We need the larger half of a compound gear for a steering servo; 20,000 a year. It takes torque from a small hardened pinion and passes it to a second pinion pressed into its centre.

From its axis and its upper face, z down, in millimetres:
- Driving pinion: 10 teeth, module 0.4, 20°, shift +0.4, 9 away, teeth from z 0 to 3.5. The ratio is 3.5:1.
- The pressed-in pinion has a ground steel seat, 4.03 across and 1.8 long, and enters from below.
- Torque through the wheel at stall: 450 N·mm, either way round. Stalls are frequent.
- A fixed bush lies 0.05 above the upper face. Another wheel turns below z 2.1.
- A shaft of radius 3.35 turns 10.75 away.
- It runs in grease inside a closed case.

450 N·mm at a pitch radius of 7 mm is 64 N. On a face of 1.8 mm the flank pressure is then about 1,600 MPa. Brass or soft steel would yield, so the wheel is 16MnCr5, hobbed and case hardened.

35 teeth with a shift of −0.4 match the pinion and keep the 9 mm centres. The shift also helps with room: the tip radius is 7.24 mm, which passes the neighbouring shaft with 0.16 mm to spare. Each tooth is thinned by 0.012 mm for backlash.

The face of 1.8 mm leaves 0.3 mm over the wheel below. It is a plain disc, since there is no height for a hub, and the press joint uses the full thickness. The bore is ground to 4 mm after hardening, 0.03 mm under the seat, and has a small countersink where the pinion enters.

The model, in CadQuery:

```python
"""Third wheel."""

import math
import cadquery as cq

BACKLASH = 0.012
PRESSURE_ANGLE = 20


class Gear:
    def __init__(self, module, teeth, shift, thinned=BACKLASH, topped=0):
        self.module = module
        self.teeth = teeth
        self.shift = shift
        self.thinned = thinned
        self.topped = topped


THIRD_WHEEL = Gear(0.4, 35, -0.4)
EDGE = 0.1
THIRD_FACE = 1.8
THIRD_SEAT_D = 4


def tip_d(gear):
    return gear.module * (gear.teeth + 2 + 2 * gear.shift) - 2 * gear.topped


def root_d(gear):
    return gear.module * (gear.teeth - 2.5 + 2 * gear.shift)


def teeth(gear):
    """Involute teeth with round roots, the first on +X."""
    angle = math.radians(PRESSURE_ANGLE)
    base = gear.module * gear.teeth / 2 * math.cos(angle)
    root, tip = root_d(gear) / 2, tip_d(gear) / 2
    start, pitch = max(base, root + 0.45 * gear.module), 2 * math.pi / gear.teeth
    at_base = (math.pi / 2 + 2 * gear.shift * math.tan(angle) - gear.thinned / gear.module) / gear.teeth + math.tan(angle) - angle

    def polar(r, turn):
        return (r * math.cos(turn), r * math.sin(turn))

    def flank(r, tooth, side):
        roll = math.acos(min(base / r, 1))
        return polar(r, tooth * pitch + side * (at_base - math.tan(roll) + roll))

    radii = [start + (tip - start) * share for share in (0, 0.15, 0.4, 0.7, 1)]
    outline = cq.Workplane("XY").moveTo(*flank(start, 0, -1))
    for k in range(gear.teeth):
        outline = (
            outline
            .spline([flank(r, k, -1) for r in radii[1:]], includeCurrent=True)
            .threePointArc(polar(tip, k * pitch), flank(tip, k, 1))
            .spline([flank(r, k, 1) for r in radii[-2::-1]], includeCurrent=True)
            .threePointArc(polar(root, (k + 0.5) * pitch), flank(start, k + 1, -1))
        )
    return outline.close()


outline = teeth(THIRD_WHEEL)
wheel = (
    outline.extrude(THIRD_FACE)
    .faces(">Z")
    .workplane(origin=(0, 0, THIRD_FACE))
    .cskHole(THIRD_SEAT_D, THIRD_SEAT_D + 2 * EDGE, 90)
)

result = wheel
```
